Left wall of a drone's body, half of its battery bay; 60,000 a year. x left, y rearward, z above ground; mm.
- Right flank: meets at x 0; 1.37 holes at (y, z) (-43, 39.5), (-6, 77.7), (-5, 19).
- Frame hub: enters from behind; z 39.3–56.5, x to 16, but only to 14.8 ahead of y -15.4, front y -23; screw boss (10.8, 19.3), underside z 39.
- Arms: 16.5 tubes from the hub, rising 6°; their axes pass x 16 at (y, z) (-15.5, 47.9), 44° forward of x, and (16.6, 48), 46° rearward.
- Battery: 28 x 17.6, centre z 66.95, front y -32; presses 2 N in landings. Its socket, 10.2 x 5.2 with two flanges 1.25 apart, sits ahead and drops in from above.
- Camera trunnion: y -36, z 26.6; 3.4 across, x 8.3–12.3; O-ring 2 x 1 at x 10.7 needs 20% squeeze.
- Video board: 29.2 x 33 x 0.8, centre y -4, underside z 29.
- GPS: 16 square pad above battery, y 17.
- Nose shell: overlaps edges at x 19; peg (6.5, -49.75, 43), screw (9.2, -35.35, 66.95), both along y, tilted 4.4°. The camera bezel's ear, 1.2 thick, lies on the peg between shell and flank.
- Tail: screws at (14.2, 17.6, 19.5), (14.2, 33.2, 81).

So many neighbours would need brackets if this were only a skin. Instead every seat is a rib or boss that stands inward from the wall, all drawn along x with draft, in one ABS moulding. The holes that run along y take two slides, one in front and one behind.

A slot open to the rear slides over the hub. Two ramps are meant to pinch the hub's front by 0.07 mm each and take out the play, but they are that high only at their root, x 19.5. Draft leaves 0.03 mm at the hub's sides, x 14.7, so a spread of 0.1 mm in the mouldings can leave the hub loose. Before the part is made, both ramp faces must come 0.04 mm nearer the hub, to 0.11 mm at the root. A ledge under the hub carries the screw.

Rails above, below and beside the battery form half of its bay. The end wall, 1.25 mm thick at its root, holds the socket and has stops for the case, so a landing's push doesn't go through the plug. Gussets brace that wall.

The trunnion's bore is 3.6 mm. Over the ring's 2 mm groove that leaves 0.8 mm for 1 mm of cord, the 20% asked for.

Outside, the wall sinks to a waist at x 16. Three 1.4 mm pins enter the right flank's holes and hold both together until the screws go in.

The part in CadQuery (millimetres):

```python
"""Left flank."""

import math
import cadquery as cq

WALL = 1.0
DRAFT = 0.6
PILOT_D = 1.35
PILOT_LAND = 2.8
CLEAR_D = 1.9
BOSS_D = 3.6
PLAY = 0.2  # of a moulded spigot or slot
SEAT = 1.2  # plastic under a screw's head
HUB_FRONT = -23
HUB_STEP_Y = -15.4
HUB_LOW, HUB_HIGH = 39.3, 56.5
HUB_FOOT = (10.8, 19.3)
CREASE_X, EDGE_X, WAIST_X = 14.7, 20, 16
BODY_ROWS = [((60, 97.2), (60, 95.4), (60, 92.2), (60, 60.6)),
             ((30, 93.9), (30, 92.1), (30, 88.9), (30, 60.4)),
             ((3, 90.4), (4, 88.9), (5, 85.8), (6, 60.2)),
             ((-20, 84.3), (-18, 83.2), (-16, 80.8), (-10, 59.8)),
             ((-41, 75.5), (-37.7, 74.6), (-34, 72.9), (-21, 58.4)),
             ((-57.2, 66.7), (-54, 65.2), (-48, 64.7), (-27.5, 55.6)),
             ((-67, 59.2), (-63.6, 58), (-56, 57.9), (-30.2, 52.2)),
             ((-70.8, 52.5), (-67.1, 51.6), (-58.6, 52), (-31, 49)),
             ((-68.5, 45.3), (-64.5, 45), (-56.1, 46), (-30.6, 46)),
             ((-61.6, 35.3), (-58, 36), (-49.4, 36.5), (-28.6, 41.6)),
             ((-52.4, 24.3), (-48.5, 25.3), (-40.8, 26.3), (-24.6, 37.2)),
             ((-44.2, 16), (-40.2, 17.7), (-33, 18.6), (-20.6, 34.8)),
             ((-36, 11.3), (-32.5, 13.4), (-26.5, 14.8), (-16.5, 33.6)),
             ((-22, 9.7), (-20, 11.8), (-16, 13.3), (-9, 33)),
             ((10, 10.4), (10, 12.3), (10, 13.6), (12, 33)),
             ((34, 11.8), (34, 13.7), (34, 15), (35, 33.2)),
             ((60, 13.3), (60, 15.2), (60, 16.5), (60, 33.4))]
LIP_X = 19
SHELL_TILT = 4.4  # the shell leaves its core, and goes on, along this slope
NOSE_SEAT = (-49.75, 43)
NOSE_PEG_X = 6.5
EAR = 1.2
TAB_HOLE_D = 2.1
SHELL_SCREW_X = 9.2
SHELL_SCREW_SEAT = 1.7
PIVOT_Y = -36
PIVOT_Z = 26.6
TRUNNION_D = 3.4
COLLAR_X = 8.3
TRUNNION_BOSS_D = 5.4
ORING_X = 10.7
ORING_GROOVE = 1.4
VIDEO_BOARD, VIDEO_BOARD_AT = (29.2, 33, 0.8), (0, -4, 29)
CARD_SLOT = 1.2
SLOT_PLAY = 0.15
SEAM = [(23.5, 8), (17, 22), (17, 29), (22.2, 38.2), (22.2, 58.4), (18.5, 61), (18.5, 73.3), (22, 75.4), (33, 75.6), (35.5, 95)]
GILL = [(-17, 58), (-28, 61.2), (-42.5, 61.3), (-50, 54.5), (-50.3, 50), (-41.5, 35.8), (-28, 33.4), (-17, 35)]  # it runs out into the waist
GILL_SLITS = [((-36.6, 60.7), (-42, 60.8)), ((-44, 59.2), (-49.3, 54.4)), ((-40.5, 36.2), (-33, 34.8))]
RIB = 1.25  # at its root
FLANK_PINS, FLANK_POST_D, FLANK_PIN_D = [(-43, 39.5), (-6, 77.7), (-5, 19)], 3.2, 1.4
TAIL_SCREWS = [(14.2, 17.6, 19.5), (14.2, 33.2, 81)]  # x, y of the boss's end, z
GPS_Y = 17
TAPE_SIZE = 16
CASE_W = 28
CASE_H = 17.6
CASE_FRONT = -32
CASE_Z = 66.95
BAY_PLAY = 0.2
XT30 = (10.2, 5.2)


def tan(degrees):
    return math.tan(math.radians(degrees))


def side_plane(x):
    """A workplane of (y, z), with its normal along +x."""
    return cq.Workplane("YZ", origin=(x, 0, 0))


def oblong(u0, u1, v0, v1):
    return [(u0, v0), (u1, v0), (u1, v1), (u0, v1)]


def prism(points, x0, x1, draft=0):
    """An outline of (y, z) extruded from x0 to x1; with draft it narrows toward x1."""
    return side_plane(x0).polyline(points).close().extrude(x1 - x0, taper=draft)


def pin(d, x0, x1, at, draft):
    """A round post along x, d across at x0. It narrows toward x1, with a negative draft it widens."""
    length = abs(x1 - x0)
    return cq.Solid.makeCone(d / 2, d / 2 - length * tan(draft), length, cq.Vector(x0, *at), cq.Vector(math.copysign(1, x1 - x0), 0, 0))


def pilot(x, y, z, depth):
    """A screw's pilot hole that opens at y and runs forward: a lead-in, a straight land, then draft."""
    r = PILOT_D / 2
    points = [(0, 0), (r + 0.2, 0), (r, -0.2), (r, -PILOT_LAND), (r - (depth - PILOT_LAND) * tan(0.8), -depth), (0, -depth)]
    return cq.Workplane("XY", origin=(x, y, z)).polyline(points).close().revolve(360, (0, 0), (0, 1))


CREASE, EDGE, WAIST = ([cq.Vector(*row[k]) for row in BODY_ROWS] for k in (1, 2, 3))
STATIONS = [sum((b - a).Length for a, b in zip(CREASE[:k], CREASE[1:k + 1])) for k in range(len(CREASE))]
NOSE = cq.Plane((0, *NOSE_SEAT), (1, 0, 0), (0, -1, -tan(SHELL_TILT)))  # (x, up), with its normal forward
SOCKET_WALL_Y = CASE_FRONT - 3.15
SHELL_SEAT = cq.Plane((0, SOCKET_WALL_Y - 0.2, CASE_Z), NOSE.xDir, NOSE.zDir)  # where the shell's bosses meet the bay's end wall
FLANK_HOLES = [NOSE.toWorldCoords((NOSE_PEG_X, 0, -EAR - SEAT / 2)), SHELL_SEAT.toWorldCoords((SHELL_SCREW_X, 0, -SHELL_SCREW_SEAT / 2))]


def blend(a, b, share):
    return [p + (q - p) * share for p, q in zip(a, b)]


def inset(line, depth):
    """A side profile moved into the body."""
    moved = []
    for k, p in enumerate(line):
        steps = [b - a for a, b in zip(line[max(k - 1, 0):k + 1], line[max(k - 1, 0) + 1:k + 2])]
        way = sum((step * (1 / step.Length ** 2) for step in steps), cq.Vector()).normalized()
        moved.append(p + cq.Vector(-way.y, way.x) * depth)
    return moved


def side_section(line, x):
    """A side profile, closed behind the body."""
    return side_plane(x).spline([(p.x, p.y) for p in line], parameters=STATIONS).close()


LIP = inset(blend(CREASE, EDGE, (LIP_X + 0.55 - CREASE_X) / (EDGE_X - CREASE_X)), 1.05)  # the shell's opening


def dish(inset=0.0):
    """All that lies outside the left flank, which sinks from the shell's lip to a flat waist."""
    rows = [(0, WAIST_X), (0.55, WAIST_X + 1.25), (1, LIP_X - 0.1), (1.45, LIP_X + 2)]
    return cq.Solid.makeLoft([side_section(blend(WAIST, LIP, share), x - inset).val() for share, x in rows])


def frame_slot(x0, x1):
    """The flank's slot, open to the rear; its end hugs the front arm."""
    low, high = HUB_LOW - SLOT_PLAY, HUB_HIGH + SLOT_PLAY
    y = HUB_STEP_Y - 0.2
    return (side_plane(x0).moveTo(y, high).ellipseArc(12.1, (high - low) / 2, 90, 270)
            .lineTo(y + 50, low).lineTo(y + 50, high).close().extrude(x1 - x0))


BAY_LOW, BAY_HIGH = CASE_Z - CASE_H / 2, CASE_Z + CASE_H / 2 + BAY_PLAY
FLANK_ROOT, FLANK_DRAFT = LIP_X + 0.5, 0.51
LEDGE_TOP = HUB_LOW - 0.2


def flank_rib(section, end):
    return prism(section, FLANK_ROOT, end, FLANK_DRAFT)


def flank_ribs():
    (board_w, board_l, board_t), (_, board_y, board_z) = VIDEO_BOARD, VIDEO_BOARD_AT
    front, rear, side = board_y - board_l / 2, board_y + board_l / 2, CASE_W / 2 + BAY_PLAY
    stop, wall, wall_top = HUB_FRONT - RIB, SOCKET_WALL_Y + RIB / 2, CASE_Z + 3.6
    floor, shelf = (BAY_LOW - RIB + 0.07, BAY_LOW + 0.03), (CASE_Z - 4.8, CASE_Z - 4.8 + RIB)
    pad = lambda plane, w0, w1: [plane.toWorldCoords((0, v, w)).toTuple()[1:] for v, w in ((-2.5, w0 + 0.1), (2.5, w0 + 0.1), (2.5, w1 - 0.1), (-2.5, w1 - 0.1))]
    land = lambda base, face: [(HUB_FRONT - 0.5, base), (HUB_FRONT + 7, base), (HUB_FRONT + 2, face), (HUB_FRONT - 0.5, face)]
    ribs = [(oblong(wall, 22, *floor), 11),  # the bay's floor rail, which brings the plug level with its socket
            (oblong(-14, 31, BAY_HIGH, BAY_HIGH + RIB), 12),  # its roof rail
            (oblong(GPS_Y - TAPE_SIZE / 2, GPS_Y + TAPE_SIZE / 2, BAY_HIGH, BAY_HIGH + RIB), 0),  # the shelf for the GPS module
            (oblong(SOCKET_WALL_Y, SOCKET_WALL_Y + RIB, floor[0], wall_top), 0),  # the bay's end wall
            (pad(SHELL_SEAT, 0, -SHELL_SCREW_SEAT), SHELL_SCREW_X - 2.3),  # its pad under the shell's screw
            (oblong(wall, 18.3, *shelf), side), (oblong(-28, 18.3, CASE_Z + 5, CASE_Z + 5 + WALL), side),  # the side guides
            *((oblong(wall, CASE_FRONT + 0.08, *z), SHELL_SCREW_X + 2) for z in (shelf, (wall_top - RIB, wall_top))),  # the cartridge's stops
            ([(stop, LEDGE_TOP - RIB), (21.9, LEDGE_TOP - RIB), (21.9, LEDGE_TOP), (HUB_FRONT, LEDGE_TOP), (HUB_FRONT, LEDGE_TOP + 1.4), (stop, LEDGE_TOP + 1.4)], 11),  # the frame's ledge and stop
            (oblong(HUB_FOOT[1] - 2.6, 21.9, LEDGE_TOP - RIB, LEDGE_TOP), HUB_FOOT[0] - 2.2),  # its tab for the hub screw
            (land(LEDGE_TOP - 0.8, HUB_LOW + 0.07), 11), (land(floor[0] + 0.8, HUB_HIGH - 0.07), 11),  # two ramps that pinch the hub's front
            (oblong(front - RIB, rear + RIB, board_z - RIB, board_z + board_t + RIB), board_w / 2 - CARD_SLOT),  # the video board's rail
            (pad(NOSE, -EAR, -EAR - SEAT), NOSE_PEG_X - 2.6)]  # the tab for the shell's peg
    # Two gussets brace the end wall: one in the bay's floor, one ahead of it under the socket
    gussets = [(floor, [(0, wall), (12, wall + 10), (20, wall + 10), (20, wall)]), (shelf, [(0, wall), (17, wall - 9), (20, wall - 9), (20, wall)])]
    solids = [flank_rib(*rib).val() for rib in ribs]
    for z, plan in gussets:
        gusset = flank_rib(oblong(wall - 12, wall + 12, *z), 0).intersect(cq.Workplane("XY").polyline(plan).close().extrude(99))
        solids.extend(gusset.solids().vals())
    return cq.Workplane("XY").newObject(solids)


def flank():
    """The left flank with its half of the battery bay, without the pins that locate it on the right one."""
    (board_w, board_l, board_t), (_, board_y, board_z) = VIDEO_BOARD, VIDEO_BOARD_AT
    root = FLANK_ROOT
    behind_seam = [*SEAM, (70, SEAM[-1][1]), (70, SEAM[0][1])]
    side = (side_section(inset(LIP, 0.15), WAIST_X - 2).extrude(root - WAIST_X + 2)
            .cut(prism(behind_seam, 0, 30))
            .intersect(dish(WALL))
            .union(side_plane(WAIST_X - WALL).polyline(GILL).close().offset2D(WALL, "intersection").extrude(root - WAIST_X + WALL))
            .union(flank_ribs()))
    for at in FLANK_PINS:
        side = side.union(pin(FLANK_POST_D, 0, root, at, -DRAFT))
    side = side.union(pin(TRUNNION_BOSS_D, COLLAR_X + PLAY, root, (PIVOT_Y, PIVOT_Z), -DRAFT))
    for x, y, z in TAIL_SCREWS:
        side = side.union(prism(oblong(y - 7, y + 0.05, z - BOSS_D / 2, z + BOSS_D / 2), root, x - BOSS_D / 2, DRAFT))
    side = side.cut(dish())

    # The gill, with its three slits
    side = side.cut(prism(GILL, WAIST_X, root))
    for a, b in GILL_SLITS:
        angle = math.degrees(math.atan2(b[1] - a[1], b[0] - a[0]))
        side = side.cut(side_plane(WAIST_X - 2).center((a[0] + b[0]) / 2, (a[1] + b[1]) / 2)
                        .slot2D(math.dist(a, b) + WALL, WALL, angle).extrude(2.01))
    side = side.cut(frame_slot(WAIST_X - WALL - 0.1, root))

    # Seats for the camera, the video board, the socket and the screws
    r, mouth, oring = (TRUNNION_D + PLAY) / 2, COLLAR_X + PLAY, ORING_X + ORING_GROOVE / 2
    side = side.cut(cq.Workplane("XY", origin=(0, PIVOT_Y, PIVOT_Z))
                    .polyline([(mouth, 0), (mouth, r + 0.25), (mouth + 0.25, r), (oring, r), (oring, 0)]).close()
                    .revolve(360, (0, 0), (1, 0)))
    side = side.cut(pin(TRUNNION_D + PLAY, oring, WAIST_X, (PIVOT_Y, PIVOT_Z), 2))
    side = side.cut(prism(oblong(board_y - board_l / 2 - 0.1, board_y + board_l / 2 + 0.1, board_z - PLAY / 2, board_z + board_t + PLAY / 2), 0, board_w / 2 + 0.15))
    side = side.cut(prism(oblong(SOCKET_WALL_Y - 1, SOCKET_WALL_Y + 2, CASE_Z - XT30[1] / 2 - 0.08, CASE_Z + 6), -1, XT30[0] / 2 + 0.1, DRAFT))
    for at in FLANK_HOLES:
        side = side.cut(cq.Workplane("XZ", origin=at.toTuple()).circle(TAB_HOLE_D / 2).extrude(2, both=True))
    side = side.cut(cq.Workplane("XY", origin=(HUB_FOOT[0] / 2, HUB_FOOT[1], LEDGE_TOP - 2))
                    .slot2D(HUB_FOOT[0] + CLEAR_D, CLEAR_D).extrude(3))
    for x, y, z in TAIL_SCREWS:
        side = side.cut(pilot(x, y + 0.05, z, 6.45))
    return side


result = flank()
for at in FLANK_PINS:
    result = (result.union(side_plane(0).center(*at).circle(FLANK_PIN_D / 2).extrude(-2.2))
              .union(pin(FLANK_PIN_D, -2.2, -2.6, at, 30)))
```
